A small gearmotor needs the end plate that joins its motor to its gear train. Take the centre of the motor's front face as datum, x toward the output shaft, z away from the motor. The motor has a boss 7 mm across and 2 mm high, and M2.5 threads on radius 8.5 at 132 and 306 degrees. Three 2.5 mm pins stand at (-4.47, -7.81), (-7.47, 0.67) and (-1.00, 8.94), with gears starting at z 3.6, 6.9 and 10.2; the last pin takes up to 95 N sideways, shared with the far plate. The output shaft's rear bush, 5 mm outside and 3 long, sits at (7, 0) from z 0. A tube of 37 mm outside and 35.4 inside closes the box, drawn up by three M2 screws on radius 15.5 at 60, 180 and 300 degrees, whose tips reach z 1.5. Yearly need: 6,000.

Three posts of different heights on a thin floor would be slow to mill from solid, so at 6,000 a year the plate is die cast in zinc with 1.5 degrees of draft. All holes are then cut in one set-up, because the gears' centre distances depend on them.

The floor is 2 mm, as high as the motor's boss, which sits in a 7.02 mm hole. The posts end 0.2 mm below each gear, at z 3.4, 6.7 and 10.0, and so also lengthen the grip on the pins, which are pressed into 2.48 mm holes. A 7 mm boss holds the bush over its full 3 mm.

A ring 35.2 mm across and 3 mm high centres the tube. Bosses inside it give the M2 screws about 3.5 mm of thread, where the floor alone would give 0.5 mm.

The part in build123d (millimetres):

```python
"""Gearbox base."""

from math import acos, cos, degrees, radians, sin, tan
from build123d import *

UP = (Align.CENTER, Align.CENTER, Align.MIN)
DOWN = (Align.CENTER, Align.CENTER, Align.MAX)
DRAFT, CAST_FILLET = 1.5, 0.4  # die castings and mouldings
LEAD_IN = 0.3
M2 = 2
M2_5_CLEAR = 2.8
BOX_D, BOX_L = 37, 21.5
OFFSET = 7  # output shaft from the middle
BOLT_R = 15.5
TIE_ANGLES = (60, 180, 300)
BASE_T, SPIGOT_D, RING_H, RING_BORE, TIE_BOSS_D = 2, 35.2, 3, 32, 4.6
POST_D = 4.2
END_PLAY = 0.2
PIN_TIGHT = 2.48
REAR_BUSH = (3, 5, 3)
REAR_BOSS_D = 7
MODULE = 0.5
PINION_TEETH, WHEEL_TEETH = 12, (24, 24, 30, 36)
PIN_RADII = (9, 7.5, 9)  # each pin from the middle
FIRST_LEVEL = 3.6
LEVEL_STEP = 3.3
NOSE_BOSS = (7, 2)
MOTOR_SCREW_R, MOTOR_SCREW_ANGLES = 8.5, (132, 306)  # not opposite, so that the motor fits its gearbox one way only


def polar(radius, angle):
    return radius * cos(radians(angle)), radius * sin(radians(angle))


def lean(height, angle=DRAFT):
    return height * tan(radians(angle))


def gear_centres():
    """Motor, three pins and output, each a mesh distance from the next."""
    centres, radius, angle = [(OFFSET, 0)], OFFSET, 0
    for pin, count in zip(PIN_RADII[::-1], WHEEL_TEETH[::-1]):
        mesh = MODULE * (PINION_TEETH + count) / 2
        angle += degrees(acos((radius**2 + pin**2 - mesh**2) / (2 * radius * pin)))
        radius = pin
        centres.insert(0, polar(pin, angle))
    return [(0, 0), *centres]


TIE_HOLES = [polar(BOLT_R, a) for a in TIE_ANGLES]
MOTOR_HOLES = [polar(MOTOR_SCREW_R, a) for a in MOTOR_SCREW_ANGLES]
GEAR_AT = gear_centres()
PINS_AT = GEAR_AT[1:4]
LEVELS = [FIRST_LEVEL + k * LEVEL_STEP for k in range(3)]


def half_section(points):
    """A straight-sided section to revolve about z, as (radius, height)."""
    with BuildSketch(Plane.XZ) as section:
        with BuildLine():
            Polyline(*points, close=True)
        make_face()
    return section.sketch


def base_casting():
    """The gearbox base before its holes are cut."""
    spigot, inside = SPIGOT_D / 2, RING_BORE / 2
    with BuildPart() as pocket:
        with Locations((0, 0, BASE_T)):
            Cone(inside, inside + lean(RING_H), RING_H, align=UP)
            with Locations(*TIE_HOLES):  # bosses for the tie screws
                Cone(TIE_BOSS_D / 2 + lean(RING_H), TIE_BOSS_D / 2, RING_H, align=UP, mode=Mode.SUBTRACT)
    with BuildPart() as base:
        revolve(half_section([(0, 0), (BOX_D / 2, 0), (BOX_D / 2, BASE_T), (spigot, BASE_T),
                              (spigot - lean(RING_H), BASE_T + RING_H - LEAD_IN),
                              (spigot - lean(RING_H) - LEAD_IN, BASE_T + RING_H), (0, BASE_T + RING_H)]))
        add(pocket.part, mode=Mode.SUBTRACT)
        for at, level in zip(PINS_AT, LEVELS):  # a post under each cluster
            high = level - END_PLAY - BASE_T
            with Locations((*at, BASE_T)):
                Cone(POST_D / 2 + lean(high), POST_D / 2, high, align=UP)
        with Locations((OFFSET, 0, BASE_T)):
            Cone(REAR_BOSS_D / 2 + lean(REAR_BUSH[2] - BASE_T), REAR_BOSS_D / 2, REAR_BUSH[2] - BASE_T, align=UP)
        fillet(base.faces().filter_by(Plane.XY).filter_by_position(Axis.Z, BASE_T, BASE_T).sort_by(SortBy.AREA)[-1].edges(), CAST_FILLET)
    return base.part


with BuildPart() as base:
    add(base_casting())
    for points, d in (([(0, 0)], NOSE_BOSS[0] + 0.02), ([(OFFSET, 0)], REAR_BUSH[1]), (PINS_AT, PIN_TIGHT), (TIE_HOLES, M2), (MOTOR_HOLES, M2_5_CLEAR)):
        with Locations(*points):
            Cylinder(d / 2, BOX_L, align=UP, mode=Mode.SUBTRACT)
    for mouths, d in (([(OFFSET, 0, REAR_BUSH[2])], REAR_BUSH[1]), ([(*at, level - END_PLAY) for at, level in zip(PINS_AT, LEVELS)], PIN_TIGHT)):
        with Locations(*mouths):  # lead-ins
            Cone(d / 2, d / 2 + LEAD_IN, LEAD_IN, align=DOWN, mode=Mode.SUBTRACT)

result = base.part
```
